- Closes the top of a small refrigerator displacer, joins it to the link that drives it, and carries its sliding seal. Heights are from the link pin's axis at mid-stroke; the stroke is ±12.5 mm.
- Link: 12 mm rod, ending at −6 mm, with a 4 mm cross pin. It must swing slightly.
- Shell below: phenolic, 35.6 mm outside, top at −21 mm, with an M30 × 1 female thread to be epoxied. A 28 mm porous disc, top at −32 mm, must be held down.
- Cylinder: 36 mm steel bore up to +1 mm, then copper, widening to a funnel from +3 mm.
- Seal: two split PTFE rings, 3 mm thick and 1.6 mm wide, over a 0.5 mm expander 3.2 mm wide. They must stay on when the displacer is lifted out.
- Above: another displacer's boss, at +9 mm, moving with this part.
- Helium passes through to the disc, both ways.
- Load: 0.05 MPa × 1,018 mm² = 51 N, 6 N of weight, and ring drag.
- About 80 K, dry.
- Make 300 a year.

The cap is epoxied into a phenolic shell and cooled to 80 K. Turned from the same laminate, it shrinks with the shell and doesn't strain the glued thread.

The head is 35.6 mm across, 0.2 mm clear of the bore all round. Its ring groove lies low, with the upper edge at −14 mm. At the top of the stroke that edge is at −1.5 mm, so the rings never cross the joint between steel and copper at +1 mm. The groove is 3.5 mm deep. In the bore, 2.8 mm of each ring's 3 mm lies inside it, so the rings stay on when they spring open outside.

The link has a 12.5 mm socket, 0.25 mm loose all round, and 1 mm free below its end. The cross pin is pressed into the head.

Four 4 mm holes carry the gas down, placed at 45° to the pin so that they miss it. They open into a recess 25.5 mm across and 2 mm deep, which spreads the gas over the porous disc. The rim around it holds the disc down.

The part in build123d (millimetres):

```python
"""Second cap. Here z = 0 is its top face; the link pin's axis, from which the brief counts, is at z = -7."""

from math import cos, radians, sin
from build123d import *

EDGE = 0.5
BORE_2 = 36
SHELL_2_D = 35.6
BED_2_D = 28
HEAD_2 = 28
THREAD_2 = 30
SCREW_2 = 11
VENT_2_PCD = 21
VENT_2 = 4
CAP_PLENUM = 2
RING_W, RING_T, RING_Z = 1.6, 3, -22.7  # the second seals stay in their deep groove even when they have sprung open
EXPANDER_T = 0.5
EXPANDER_R = BORE_2 / 2 - RING_T - EXPANDER_T
LINK_BORE = 12.5
LINK_SOCKET = 14
LINK_PIN = 4
CAP_2_L = HEAD_2 + SCREW_2
CAP_2 = [(0, CAP_PLENUM - CAP_2_L), (BED_2_D - 2.5, CAP_PLENUM - CAP_2_L), (BED_2_D - 2.5, -CAP_2_L), (THREAD_2, -CAP_2_L, 0.6), (THREAD_2, -HEAD_2),
         (SHELL_2_D, -HEAD_2), (SHELL_2_D, 0, EDGE), (LINK_BORE, 0), (LINK_BORE, -LINK_SOCKET), (0, -LINK_SOCKET)]
CAP_2_RELIEF = (THREAD_2 - 1.5, -HEAD_2 - 2, -HEAD_2)
RING_GROOVE = (2 * EXPANDER_R - 0.4, RING_Z - RING_W - 0.1, RING_Z + RING_W + 0.1)


def polar(r, angle, centre=(0, 0)):
    return centre[0] + r * cos(radians(angle)), centre[1] + r * sin(radians(angle))


def circle_of(count, pcd, start=0, centre=(0, 0)):
    return [polar(pcd / 2, start + 360 * k / count, centre) for k in range(count)]


VENTS_2 = circle_of(4, VENT_2_PCD, 45)


def chamfered(outline):
    """The corners of a half section as (radius, z), with its chamfers cut."""
    points, corners = [Vector(p[0] / 2, p[1]) for p in outline], []
    for k, p in enumerate(points):
        sides = (points[k - 1], points[(k + 1) % len(points)])
        corners += [p + (q - p).normalized() * outline[k][2] for q in sides] if len(outline[k]) > 2 else [p]
    return [(p.X, p.Y) for p in corners]


def turned(outline, mode=Mode.ADD):
    revolve(Face(Wire.make_polygon([(r, 0, z) for r, z in chamfered(outline)])), Axis.Z, mode=mode)


def grooved(*grooves, open_to=200):
    for d, low, high in grooves:
        turned([(d, low), (open_to, low), (open_to, high), (d, high)], Mode.SUBTRACT)


def drilled(d, start, way, depth):
    add(Solid.make_cylinder(d / 2, depth, Plane(origin=start, z_dir=way)), mode=Mode.SUBTRACT)


def cross_hole(d, z, angle=0):
    drilled(d, (*polar(-50, angle), z), (*polar(1, angle), 0), 100)


with BuildPart() as cap:
    turned(CAP_2)
    grooved(CAP_2_RELIEF, RING_GROOVE)
    with Locations(VENTS_2):
        Hole(VENT_2 / 2)
    cross_hole(LINK_PIN, -LINK_SOCKET / 2)

result = cap.part
```
